A silver panel dresses and protects the right front corner of a delivery robot's bumper, around two ultrasonic eyes; 1,000 a year are needed. It lies on a curved skirt that falls back from about y = −258 at x = 34 to about −130 at x = 234 (mm, from the robot's middle, front −y), and it may cover the skirt from 40 to 180 mm above the floor. The eyes are 10 mm across, look straight ahead, and sit 115 high at x = 130 and 155. Screws come from behind, along y, at x = 78, 105 high, and at x = 200, 125 high; the skirt has 8.6 mm wells there, with floors 10 and 17 mm behind its face. The panel may stand out 5 mm at most, is the first thing to touch a wall when the robot turns beside it, and must not catch on clothes.

What matters is a smooth raised face with no visible fixing. I mould it in ABS and paint it silver.

The face stands 4 mm proud of the skirt, and 4.3 mm round the corner. Its edge is only about 1 mm high, and from there a slanted border climbs to the face, so clothes and door frames slide over it. I cut the edge square to the skirt, for the sake of the outer end, at x = 234. The skirt there runs only about 19° from y, so with an edge cut along y the panel would thin over its last 3.4 mm to a feather of about 17°, which moulds badly, chips and can then catch on clothes. Cut square, that end stays 1 mm thick. It faces backward, so the rear half of the mould forms it without an undercut.

The back follows the skirt's curve with 0.1 mm of play, so the skirt supports the panel in a knock. Two 8 mm bosses reach into the skirt's wells; they locate the panel and take tapping screws in 3.3 mm pilot holes. Bosses and holes all run along y, the way the mould opens.

The sonar holes are 10.8 mm, which leaves 0.4 mm round each eye.

The model, in CadQuery:

```python
"""Corner panel right."""

import math
import cadquery as cq

DRAFT = math.tan(math.radians(1))
LEAN = math.tan(math.radians(1.5))  # the robot's flanks lean in toward its front and back
BASE = [(10, 0, 241, 249, 249, 2.7, 2.7, 0), (55, 0, 249, 256, 256, 2.7, 2.7, 0), (110, 0, 252, 259, 259, 2.7, 2.7, 0), (165, 0, 253, 259, 259, 2.7, 2.7, 0), (220, 0, 253, 259, 259, 2.7, 2.7, 0)]
PANEL = [(34, 58), (44, 91), (61, 123), (80, 142), (112, 155), (150, 166), (190, 174), (224, 177), (233, 168), (234, 125), (229, 88), (213, 62), (185, 51), (150, 47), (105, 45), (60, 45), (40, 47)]  # x, z
PANEL_T, PANEL_MIDDLE, PANEL_FACE = 4, (140, 85), (0.9, 0.86)  # the raised face is the outline shrunk toward this point
PANEL_SCREWS = [(78, 105), (200, 125)]
SONAR_X, SONAR_Z, SONAR_PITCH, SONAR_D, SONAR_Y = 142.5, 115, 25, 10, -212
PILOT = 3.3
BOSS_D = 8
FRONT = cq.Vector(0, -1, 0)


def section(z, tilt, half, front, rear, n_front, n_rear, facing=0, inset=0.0):
    """One closed outline round the robot, drawn in by inset."""
    inward, down = inset * math.cos(math.radians(facing)), inset * math.sin(math.radians(facing))
    slope, edges = math.tan(math.radians(tilt)), []
    for depth, n in ((inward - front, n_front), (rear - inward, n_rear)):
        points = []
        for k in range(17):
            c, s = math.cos(k * math.pi / 16), abs(math.sin(k * math.pi / 16))
            r = (abs(c) ** n + s**n) ** (-1 / n)
            y = depth * r * s
            points.append(cq.Vector(r * c * (half - inward - LEAN * abs(y)), y, z - down + slope * y))
        step = depth * math.pi / 16
        ways = [cq.Vector(-LEAN * abs(step), way * step, way * step * slope) for way in (1, -1)]
        edges.append(cq.Edge.makeSpline(points, tangents=ways, parameters=list(range(17)), scale=False))
    return cq.Wire.assembleEdges(edges)


def base_skin(inset=0.0):
    return cq.Solid.makeLoft([section(*row, inset=inset) for row in BASE])


def front_of(skin, x, z):
    """The y of a skin's front at x, z."""
    line = cq.Edge.makeLine(cq.Vector(x, -400, z), cq.Vector(x, 0, z))
    return min(vertex.Y for vertex in line.intersect(skin).Vertices())


def peg(end, way, d, length=90, taper=DRAFT):
    """A drafted round: d across at its end, and widening along way."""
    return cq.Solid.makeCone(d / 2, d / 2 + taper * length, length, cq.Vector(end), way)


def bore(mouth, way, d, depth):
    """A cored hole, d across at half its depth."""
    return peg(cq.Vector(mouth) + way * depth, way * -1, d - depth * DRAFT / 2, depth + 0.5, DRAFT / 2)


def pilot(end, skin, d=PILOT):
    """The pilot hole of a boss that ends at end, cored forward to the given skin."""
    x, y, z = end
    return bore(end, FRONT, d, round(y - front_of(skin, x + math.copysign(d / 2, x), z)))


def loop(points):
    return cq.Wire.assembleEdges([cq.Edge.makeSpline(points, periodic=True, parameters=list(range(len(points) + 1)))])


def funnel(rings):
    """A solid with straight flanks through rings of points; the first and the last are plane."""
    return cq.Solid.makeLoft([loop(ring) for ring in rings], ruled=True)


def flat(points, y):
    return [cq.Vector(x, y, z) for x, z in points]


def sloped(outer, inner, t):
    """The ring at t between two rings."""
    return [a + (b - a) * t for a, b in zip(outer, inner)]


def make_corner_panel_right():
    curve = cq.Edge.makeSpline([cq.Vector(x, z, 0) for x, z in PANEL], periodic=True)
    outline = [(p.x, p.y) for p in curve.positions([k / 56 for k in range(56)])]

    def shrunk(t):
        return [tuple(m + (v - m) * (1 - t * (1 - f)) for v, m, f in zip(p, PANEL_MIDDLE, PANEL_FACE)) for p in outline]

    inner_skin, foot_skin, outer_skin = base_skin(), base_skin(-1.1), base_skin(-PANEL_T)
    pilot_skin = base_skin(2 - PANEL_T)
    seats = [(x, front_of(inner_skin, x, z) + (10 if x < 150 else 17), z) for x, z in PANEL_SCREWS]

    foot = [cq.Vector(x, front_of(foot_skin, x, z), z) for x, z in outline]
    crest = [cq.Vector(x, front_of(outer_skin, x, z), z) for x, z in shrunk(1)]
    bend = flat([(30, z) for _, z in shrunk(-0.3)], -60)  # the middle of the skirt's bend: an edge that runs toward it is square to the skirt
    skirt = funnel([flat(shrunk(2), -330), sloped(foot, crest, 1.6), foot, sloped(foot, bend, 0.03), flat(shrunk(-0.3), -60)])

    hollow = cq.Workplane(obj=base_skin(-0.1))
    for end in seats:
        hollow = hollow.cut(peg(end, FRONT, BOSS_D))

    sonar_holes = (
        cq.Workplane("XZ", origin=(SONAR_X, SONAR_Y, SONAR_Z))
        .rarray(SONAR_PITCH, 1, 2, 1)
        .circle((SONAR_D + 0.8) / 2)
        .extrude(60)
    )

    panel = cq.Workplane(obj=outer_skin).intersect(skirt).cut(hollow).cut(sonar_holes)
    for end in seats:
        panel = panel.cut(pilot(end, pilot_skin))
    return panel


result = make_corner_panel_right()
```
